Design the prop that holds up the arms of a laptop stand. It hinges in both arms, whose outer faces are 30.5 mm either side of the centre line, and may go up to 15 mm deep into each from outside. Its other end rests across a rack 23 mm thick on the centre line, 118 mm from the hinge axis. It has to pass under both arms to get there. Holes and seats will be cut to suit it.

The rack's seats are open upward, and the prop must drop into them by its own weight. With a 4 kg laptop it carries 270 N in compression, and with 6 kg 390 N, without taking a set. Yearly need: 3,000, at a low price and without special tooling.

One piece of wire does the whole job: a U whose ends turn in to the arms and whose crossbar lies in the rack. A wire former makes it in four bends.

The crossbar is the weak place. Half the load acts at each arm's face, 30.5 mm out, and the rack pushes back over its 23 mm, so the lever is about 25 mm. At 390 N that is 4.8 N·m, or about 390 MPa in 5 mm wire. Annealed stainless would bend for good, so this is bright-drawn 304 with a proof stress of 400 MPa or more. The margin is thin and needs a proof test.

The legs stand 7 mm outside the arms, just enough for bends of 7.5 mm centre-line radius: only the last 0.5 mm of each bend, almost straight, enters its hole. The ends reach 14 mm into the arms and are chamfered by 0.5 mm to enter the holes easily.

The model, in FreeCAD:

```python
"""Height strut."""

import FreeCAD as App
import Part
from FreeCAD import Vector

CHAMFER = 0.5
WIRE_D, WIRE_STUB = 5, 14
WIRE_BEND = 1.5 * WIRE_D  # centre-line radius: drawn wire takes no tighter bend
TILT_RACK_T = 25
ARM_T = 18
ARM_X = TILT_RACK_T / 2 + ARM_T / 2
ARM_FACE = ARM_X + ARM_T / 2
LEG_X = ARM_FACE + 7  # the height strut's legs
STRUT_L = 118


def bend(start, end, centre):
    """A quarter bend from start to end."""
    middle = centre + (start + end - centre * 2).normalize() * WIRE_BEND
    return Part.Arc(start, middle, end).toShape()


def strut_path(length, leg_x, tip_x):
    """A U with its ends turned in or out: the ends lie on the X axis, the crossbar at Y = length."""
    r = WIRE_BEND
    side = 1 if leg_x > tip_x else -1  # ends turned in or out
    points = [
        Vector(-tip_x, 0, 0),
        Vector(-leg_x + side * r, 0, 0),
        Vector(-leg_x, r, 0),
        Vector(-leg_x, length - r, 0),
        Vector(-leg_x + r, length, 0),
        Vector(leg_x - r, length, 0),
        Vector(leg_x, length - r, 0),
        Vector(leg_x, r, 0),
        Vector(leg_x - side * r, 0, 0),
        Vector(tip_x, 0, 0),
    ]
    return Part.Wire([
        Part.makeLine(points[0], points[1]),
        bend(points[1], points[2], Vector(-leg_x + side * r, r, 0)),
        Part.makeLine(points[2], points[3]),
        bend(points[3], points[4], Vector(-leg_x + r, length - r, 0)),
        Part.makeLine(points[4], points[5]),
        bend(points[5], points[6], Vector(leg_x - r, length - r, 0)),
        Part.makeLine(points[6], points[7]),
        bend(points[7], points[8], Vector(leg_x - side * r, r, 0)),
        Part.makeLine(points[8], points[9]),
    ])


def height_strut_path():
    return strut_path(STRUT_L, LEG_X, ARM_FACE - WIRE_STUB)


path = height_strut_path()

profile = Part.Wire(
    Part.makeCircle(WIRE_D / 2, Vector(-(ARM_FACE - WIRE_STUB), 0, 0), Vector(-1, 0, 0))
)
strut = path.makePipeShell([profile], True, False)
end_edges = [
    edge
    for face in strut.Faces
    if isinstance(face.Surface, Part.Plane)
    for edge in face.Edges
]
strut = strut.makeChamfer(CHAMFER, end_edges)

result = strut
Part.show(result)
```
